- Joins a spraying drone's two front folding arms to two fore-and-aft beams.
- Datum: midway between the hinge pins; x sideways, y aft, z up.
- Hinges: 12 mm pins at x = ±219, tops leaning 1.2° inward; each clamps a 58.2 mm spacer. Open arms point 27° forward and butt on the frame 36 mm out along the arm.
- Latch catch: two M5, 28 mm apart, centred 28 mm out along the arm and 60 mm forward of the pin, square to the arm.
- Beams: inner faces at x = ±155, climbing 23.2° aft through y 84.4, z 11.6. From there, along and across the beam: M6 at (-21.5, -16.5), (-7.5, ±16.5), (7.5, -16.5); 8 mm dowels at (20.5, -16.5), (-20.5, 16.5).
- Three circuit boards in front, 76 mm apart, on M3 screws at 64 x 38 mm.
- Also carries skid sockets, covers, a load cell, and an arm switch beside each latch catch on two M3, 10 mm apart.
- Load: 460 N upward on each arm, 756 mm out.
- Outdoors, with chemical spray; 40,000 a year.

The two arms pull against each other across the aircraft, so the frame is first of all a beam. The side beams relieve it, but at most it sees 460 N x 0.88 m = 405 N m in the middle. I make it a channel 86 mm deep fore and aft, with flanges about 4 mm thick, 32 mm above and below its mid-plane. Square to the leaning pins, that plane dips to z = -4 in the middle. The flanges alone have a modulus near 20,000 mm³, which gives about 20 MPa. Toward the forks they thicken to about 7.5 mm.

At this volume it is die-cast A380. The channel opens forward and the forks open aft, so the die cores each from its own side. The boards stand on posts inside the channel, and a slot in the web at each beam lets cables through.

A tapered lug reaches back along each beam. Its face is milled, as are the faces of the forks. The pin holes are reamed. Dowels carry the beam joint's moment, and the M6 screws only clamp it.

The part in CadQuery (millimetres):

```python
"""Front frame."""

import math
import cadquery as cq

PITCH = {3: 0.5, 4: 0.7, 5: 0.8, 6: 1.0, 8: 1.25, 10: 1.5}  # ISO metric coarse
FRONT = dict(pod=(882, -714, 574), sweep=-26.5, rise=6, length=756, lean=11)
PIN_Y = 22
PIN_D = 12
FORK_Z = 29.1
FORK_OUT = 34.3
FRAME_Z = 35
BUTT_X = 36
STOP_WALL = (-32, -38)
SWITCH_AT = (14.5, -19)
SWITCH_SCREW = 5
CATCH_X = (21, 35)
CATCH_SCREW = 14
FRAME_PARTING, FRAME_EDGE, WEB_Y, WEB_T, WEB_END = -25, -50, 36, 4, -32.5
CHANNEL_Z, CHANNEL_STEP, CELL_PAD = (28, 31.4), -92, (21.8, 26, 4)
LUG_T, LUG_TIP, LUG_ROOT, BUSH_PAD, PAD_CORNER = 7.6, 118, 40, 13, 8
SOCKET_SCREWS = [(-72, 20), (-72, -15), (-24, -15)]
BEAM_X = 167.5
BEAM_Z = 546
BEAM_SLOPE = 12.2
BEAM_W = 25
BEAM_ROW = 16.5
BEAM_END = -311
BEAM_BOLTS = [(BEAM_END + along, -row * BEAM_ROW) for along, row in ((9, 1), (23, 1), (38, 1), (23, -1))]
BEAM_DOWELS = [(BEAM_END + along, -row * BEAM_ROW) for along, row in ((51, 1), (10, -1))]
DOWEL_D = 8
WEB_SLOT = (31, 23)
WEB_SLOT_DROP = 4
CELL_SCREWS = (-56, -44)
NOSE_SCREWS, TAIL_SCREWS = (-82, -8), (-128, -12)  # on the frames' flanges
MODULE_SCREW = (32, 19)
MODULE_PITCH = 76
MODULE_STAND = 6
ALONG_X = cq.Plane.named("YZ")  # sketch axes y, z
ALONG_Y = cq.Plane.named("ZX")  # sketch axes z, x


def outline(corners):
    """A sketch through (x, y) or (x, y, corner radius)."""
    points = [c[:2] for c in corners]
    sketch = cq.Sketch().polygon([*points, points[0]])
    for x, y, r in (c for c in corners if len(c) > 2 and c[2] > 0):
        sketch = sketch.reset().vertices(cq.selectors.NearestToPointSelector((x, y, 0))).fillet(r)
    return sketch.reset()


def rect(x0, x1, y0, y1, r=0):
    return [(x0, y0, r), (x1, y0, r), (x1, y1, r), (x0, y1, r)]


def square(w, h, r=0):
    return rect(-w / 2, w / 2, -h / 2, h / 2, r)


def four(x, y):
    return [(x, y), (-x, y), (-x, -y), (x, -y)]


def prism(corners, z0, z1, draft=0, at=cq.Plane.named("XY")):
    """The outline at z0, extruded to z1, narrowing by the draft."""
    body = cq.Workplane("XY").placeSketch(outline(corners)).extrude(abs(z1 - z0), taper=draft)
    if z1 < z0:
        body = body.mirror("XY")
    return cq.Workplane(obj=body.val().moved(cq.Location(at) * cq.Location((0, 0, z0))))


def spun(profile, at):
    """The profile (r, z) revolved about the plane's z."""
    body = cq.Workplane("XZ").polyline(profile).close().revolve(360, (0, 0, 0), (0, 1, 0))
    return cq.Workplane(obj=body.val().moved(cq.Location(at)))


def tapped(at, size, deep):
    """A tapped hole down from the plane, with the drill's point."""
    r, depth = round(size - PITCH[size] + 0.01, 1) / 2, deep + 2 * PITCH[size]
    return spun([(0, -depth - 0.6 * r), (r, -depth), (r, -deep), (size / 2, -deep), (size / 2, 1), (0, 1)], at)


def reamed(at, d, depth):
    """A reamed hole down from the plane, with the drill's point."""
    r = d / 2
    return spun([(0, -depth - 0.6 * r), (r, -depth), (r, 1), (0, 1)], at)


def shifted(plane, x, y, z=0):
    """The plane, moved to a point given in its own coordinates."""
    return cq.Plane(plane.toWorldCoords((x, y, z)), plane.xDir, plane.zDir)


def within(base, plane):
    """A plane of the product, in the coordinates of the piece that lies on base."""
    return cq.Plane(cq.Location(base).inverse * cq.Location(plane))


X = cq.Vector(1, 0, 0)
Y = cq.Vector(0, 1, 0)
Z = cq.Vector(0, 0, 1)

# The left arm's hinge and the frame, in the product
sweep, rise, lean, slope = (math.radians(a) for a in (FRONT["sweep"], FRONT["rise"], FRONT["lean"], BEAM_SLOPE))
out = cq.Vector(math.cos(rise) * math.cos(sweep), math.cos(rise) * math.sin(sweep), math.sin(rise))
inward = cq.Vector(0, math.cos(lean), -math.sin(lean))
hinge = cq.Plane(cq.Vector(*FRONT["pod"]) - out * FRONT["length"], out, out.cross(inward))
pin = hinge.toWorldCoords((0, PIN_Y, 0))
frame = cq.Plane((0, pin.y, pin.z), X, X.cross(inward))

# The hinge, the fork and the beam, in the frame's coordinates
hinge = within(frame, hinge)
fork = cq.Plane(hinge.toWorldCoords((0, PIN_Y, 0)), Y.cross(hinge.zDir), hinge.zDir)
across = cq.Plane(fork.origin, fork.zDir, fork.yDir)  # sketch axes: the fork's z, x
beam = within(frame, cq.Plane((BEAM_X, 0, BEAM_Z), X, (0, -math.sin(slope), math.cos(slope))))


def flange(x, y, top):
    """The plane on the frame's upper or lower face, looking away from it."""
    way = 1 if top else -1
    slope = math.copysign(math.tan(math.radians(1)), y - FRAME_PARTING)
    origin = fork.toWorldCoords((x, y, way * (FRAME_Z - (y - FRAME_PARTING) * slope)))
    return cq.Plane(origin, fork.xDir, fork.zDir * way + fork.yDir * slope)


def fork_xy(x, y):
    """A point of the hinge's plane in the fork's."""
    return fork.toLocalCoords(hinge.toWorldCoords((x, y, 0))).toTuple()[:2]


def frame_pockets():
    """What the die cores out of the left half: the fork from one side, the channel from the other."""
    lip, heel = (WEB_END, WEB_Y - WEB_T), fork_xy(9, STOP_WALL[1])
    mouth = prism(
        [lip, heel, fork_xy(9, STOP_WALL[0]), fork_xy(60, STOP_WALL[0]), (60, 60), (WEB_END - 1, 60)], -50, 50, at=fork
    ).intersect(prism(rect(-FORK_Z - 0.3, FORK_Z + 0.3, -99, 99), 60, -90, 0.6, across))
    core = prism(rect(-CHANNEL_Z[0], CHANNEL_Z[0], -270, 20), -80, 40, 0.7, across).union(
        prism(rect(-CHANNEL_Z[1], CHANNEL_Z[1], -270, CHANNEL_STEP, 4), -80, 40, 0.7, across)
    )
    channel = prism([lip, heel, (heel[0] + 1, -80), (-260, -80), (-260, lip[1])], -50, 50, at=fork).intersect(core)
    return mouth, channel


def module_plane(k):
    """Board k on the front frame's web, parts toward the nose."""
    return cq.Plane(((1 - k) * MODULE_PITCH, WEB_Y - WEB_T - MODULE_STAND, -3), X, -Y)


def front_cell():
    """The front load cell's seat on the middle of the frame's upper flange."""
    face = flange(0, WEB_Y + 33, True)
    at = face.origin - face.xDir * ((face.origin.x - 10) / face.xDir.x)
    return cq.Plane((0, at.y, at.z), X, (0, face.zDir.y, face.zDir.z))


MODULE_SCREWS = four(*MODULE_SCREW)


def arm_holes():
    """The holes of the left half."""
    holes = [reamed(shifted(fork, 0, 0, FRAME_Z), PIN_D + 0.03, 2 * FRAME_Z + 2)]
    holes += [tapped(flange(*at, False), 5, 10) for at in SOCKET_SCREWS]
    wall = cq.Plane(hinge.toWorldCoords((0, STOP_WALL[1], 0)), hinge.xDir, -hinge.yDir)
    holes += [tapped(shifted(wall, sum(CATCH_X) / 2, s * CATCH_SCREW), 5, 8) for s in (1, -1)]
    holes += [tapped(shifted(wall, SWITCH_AT[0], SWITCH_AT[1] + s * SWITCH_SCREW), 3, 7.5) for s in (1, -1)]
    lug = lambda y, z: cq.Plane(beam.toWorldCoords((-BEAM_W / 2, y, z)), Y, X)
    holes += [tapped(lug(*at), 6, 10.5) for at in BEAM_BOLTS]
    holes += [reamed(lug(*at), DOWEL_D - 0.03, 10.5) for at in BEAM_DOWELS]
    holes += [tapped(flange(*NOSE_SCREWS, True), 4, 9.5), tapped(flange(*TAIL_SCREWS, False), 4, 6)]
    return holes


def web_holes():
    """The holes for the boards and the load cell."""
    holes = [tapped(shifted(module_plane(k), *at), 3, 5.8) for k in range(3) for at in MODULE_SCREWS]
    holes += [tapped(shifted(front_cell(), 0, y), 4, 10) for y in CELL_SCREWS]
    return holes


face = BEAM_X - BEAM_W / 2
middle = fork.toWorldCoords((face - fork.origin.x, 0, 0)).z
plan = [
    (-250, WEB_Y),
    (WEB_END + 2, WEB_Y),
    (WEB_END + 5, 17, 5),
    (17, 17, 16),
    (18, FRAME_PARTING),
    fork_xy(BUTT_X, -20),
    fork_xy(BUTT_X, STOP_WALL[1]),
    fork_xy(9, STOP_WALL[1]),
    (-60, FRAME_EDGE),
    (-250, FRAME_EDGE),
]

# The left half
part = prism(rect(-FRAME_Z, FRAME_Z, -260, 40), FRAME_PARTING, -80, 1, across)
part = part.union(prism(rect(-FRAME_Z, FRAME_Z, -260, 40), FRAME_PARTING, 40, 1, across))
part = part.intersect(prism(plan, -50, 50, at=fork))
for pocket in frame_pockets():
    part = part.cut(pocket)

# The lug for the beam, and the slot for its cables
tongue = [
    (WEB_Y - 2, middle - 33),
    (66, middle - 32, 15),
    (LUG_TIP, middle - 6, 3),
    (LUG_TIP, middle + 20, 3),
    (80, middle + 32.5, 15),
    (WEB_Y - 2, middle + 33.3),
]
lug = prism(rect(middle - 40, middle + 40, face - LUG_T - 0.4, face + 1.15), WEB_Y - 1, LUG_TIP + 1, 0.6, ALONG_Y)
part = part.union(lug.intersect(prism(tongue, face - 12, face + 5, at=ALONG_X)))
web_slot = cq.Plane((BEAM_X + 1, WEB_Y - WEB_T, middle - WEB_SLOT_DROP), Z, Y)
part = part.cut(prism(square(*WEB_SLOT, 11), WEB_T + 0.1, -0.1, 1, web_slot))

# Machined faces
part = part.cut(prism(rect(middle - 40, middle + 40, face, face + 1.8), LUG_ROOT, LUG_TIP + 1, at=ALONG_Y))
for low, high in ((-FORK_Z, FORK_Z), (FORK_OUT, 60), (-60, -FORK_OUT)):
    part = part.cut(prism(rect(low, high, -BUSH_PAD - PAD_CORNER, 31, PAD_CORNER), -BUSH_PAD, 20, at=across))
for hole in arm_holes():
    part = part.cut(hole)

# Both halves
part = part.intersect(cq.Workplane("XY").box(300, 300, 300, centered=(False, True, True)))
part = part.mirror("YZ", union=True)

# The load cell's pad and the boards' posts
low, half, reach = CELL_PAD
cell_pad = [(low, -half), (low + 8.5, -half), (low + 6, 0), (low + 8.5, half), (low, half)]
part = part.union(prism(cell_pad, WEB_Y - WEB_T + 1, reach, 1, ALONG_Y))
post_top = 7.5 / 2 - (MODULE_STAND + 1) * math.tan(math.radians(3))
post = [(0, -MODULE_STAND - 1), (7.5 / 2, -MODULE_STAND - 1), (post_top, 0), (0, 0)]
for k in range(3):
    for at in MODULE_SCREWS:
        part = part.union(spun(post, shifted(module_plane(k), *at)))
for hole in web_holes():
    part = part.cut(hole)

result = part
```
